An empty platform cart of up to 1,200 kg is lifted by crane from four swivel hoist rings on its sides. Design the piece that anchors one ring in the frame.

The ring has a flat base 56 mm across and an M20 screw that reaches 30 mm beyond it. It mounts on the side of a 100 x 100 mm hollow beam with 5 mm walls, at mid-height, with the screw level. At two of the four rings a level 15 mm plate is welded on later, edge-on against the beam's inner face, with its underside 15 mm above the screw's axis. A 2 mm skirt lies on the beam's outer face. It must come off without disturbing your piece, and the ring has to swivel clear of it. The skirt can have an opening of up to 70 mm.

Assume that two rings carry everything, with the sling at 45°: 8.3 kN each, pulling 22 mm outside the ring's base. The beam is of S355 and part of a welded frame. Number needed: 480 a year.

A nut plate on the outer wall would leave 5 mm of steel to resist the ring's leverage. So the boss goes right through the beam and is welded at both walls. The pull acts 28.5 mm outside the outer wall's middle, and the walls are 95 mm apart. The inner wall takes 8.3 x 28.5 / 95 = 2.5 kN and the outer one about 11 kN, which is 55 MPa on the wall's edge.

It is turned from S355 bar, which welds well. The shank is 39.9 mm across for 40 mm holes and ends flush with the far wall. The weld there fills the shank's 1 mm chamfer. At the two rings with a plate it is ground flush before the plate goes on, since the plate covers the top 5 mm of the shank's end. The head is 60 mm across and 4 mm thick. It lies on the beam, carries the ring's whole base, and stands 2 mm proud of the skirt, whose 70 mm opening passes over it.

The M20 thread is 36 mm deep for the 30 mm of screw, in a blind hole drilled to 46 mm, so the screw cannot bottom.

The part in CadQuery (millimetres):

```python
"""Lifting boss."""

import cadquery as cq

SKIN = 2
BEAM = 100
BOSS_D = 40
BOSS_PLAY = 0.1
BOSS_PROUD = 2
BOSS_THREAD_L = 36
BOSS_DRILL_L = 46
BOSS_HEAD_D = 60
BOSS_HEAD_T = SKIN + BOSS_PROUD
BOSS_L = BEAM + BOSS_HEAD_T
PITCH = {3: 0.5, 4: 0.7, 5: 0.8, 6: 1, 8: 1.25, 10: 1.5, 12: 1.75, 16: 2, 20: 2.5}


def turned(*outline):
    """A body of revolution about z from its (radius, z) corners."""
    return cq.Workplane("XZ").polyline(outline).close().revolve(360, (0, 0), (0, 1))


r, head, drill = (BOSS_D - BOSS_PLAY) / 2, BOSS_HEAD_D / 2, (20 - PITCH[20]) / 2

result = turned((0, -BOSS_L), (r - 1, -BOSS_L), (r, 1 - BOSS_L), (r, -BOSS_HEAD_T), (head, -BOSS_HEAD_T), (head, -0.5), (head - 0.5, 0),
                (10, 0), (10, -BOSS_THREAD_L), (drill, -BOSS_THREAD_L), (drill, -BOSS_DRILL_L), (0, -BOSS_DRILL_L - 0.6 * drill))
```
